The front wheel of a rubber track turns on a fixed axle that also slides forward and back to tension the track. Measured from the middle of the axle, two ball bearings with 20 mm bores are centred at ±12 mm. Yoke plates with 20.3 mm holes push it from 27.5 to 33.5 mm on each side. Outside them come the legs of the track beam, from 34 to 38 mm, with slots 20.4 mm high that allow 40 mm of travel. The axle must be held endways and still slide. A jammed track in reverse loads it with 7.7 kN. It works in silty fresh water; 120 a year.

With bearings at ±12 mm and yoke plates centred at ±30.5, 7.7 kN bends the axle with 3.85 kN × 18.5 mm = 71 N m. A 20 mm bar, allowing for a screw hole in each end, sees about 94 MPa, under half the yield of stainless 304. Stainless keeps the sliding surface free of rust.

The length is 77 mm, 1 mm more than the beam's 76. A washer bolted on each end therefore clamps against the axle and not against the beam, and the axle stays free in its slots.

Each end has an M10 thread 22 mm deep. The drilled holes stop short of the middle, so the core is solid between the bearings. The diameter is 19.98 mm, for a sliding fit in the rings, and 1 mm chamfers lead it in. It is turned on the bar and parted off, then turned round for the second thread.

The part in build123d (millimetres):

```python
"""Idler axle."""

from build123d import *

SIDES = (1, -1)  # left, right
LINER = 4
PITCH = {3: 0.5, 4: 0.7, 5: 0.8, 6: 1, 8: 1.25, 10: 1.5, 16: 2}
TAP_DRILL = {3: 2.5, 4: 3.3, 5: 4.2, 6: 5, 8: 6.8, 10: 8.5, 16: 14}
AXLE_D, AXLE_THREAD = 20, 22
BEAM_IN = 68
BEAM_T = LINER
BEAM_OUT = BEAM_IN + 2 * BEAM_T
IDLER_AXLE_L = BEAM_OUT + 1
HANGING = (Align.CENTER, Align.CENTER, Align.MAX)


def aim(at, way, x_way=None):
    """A place whose z points along way."""
    return Plane(origin=at, z_dir=way, x_dir=x_way).location


def half_section(*points):
    """Radius and height of a turned outline."""
    with BuildSketch(Plane.XZ) as outline:
        with BuildLine():
            Polyline(*points, close=True)
        make_face()
    return outline.sketch


def drilled_hole(d, depth):
    """The cutter of a blind hole with the drill's point, mouth at z = 0."""
    with BuildPart() as cutter:
        revolve(half_section((0, 0), (d / 2, 0), (d / 2, -depth), (0, -depth - 0.3 * d)), Axis.Z)
    return cutter.part


def tapped_hole(d, depth, pitch=None):
    """The cutter of a blind thread, drilled three pitches deeper."""
    with BuildPart() as cutter:
        add(drilled_hole(d - pitch if pitch else TAP_DRILL[d], depth + 3 * (pitch or PITCH[d])))
        Cylinder(d / 2, depth, align=HANGING)
    return cutter.part


length = IDLER_AXLE_L

with BuildPart() as axle:
    Cylinder((AXLE_D - 0.02) / 2, length)
    chamfer(axle.edges().filter_by(GeomType.CIRCLE), 1)
    with Locations(*[aim((0, 0, s * length / 2), (0, 0, s)) for s in SIDES]):
        add(tapped_hole(10, AXLE_THREAD), mode=Mode.SUBTRACT)

result = axle.part
```
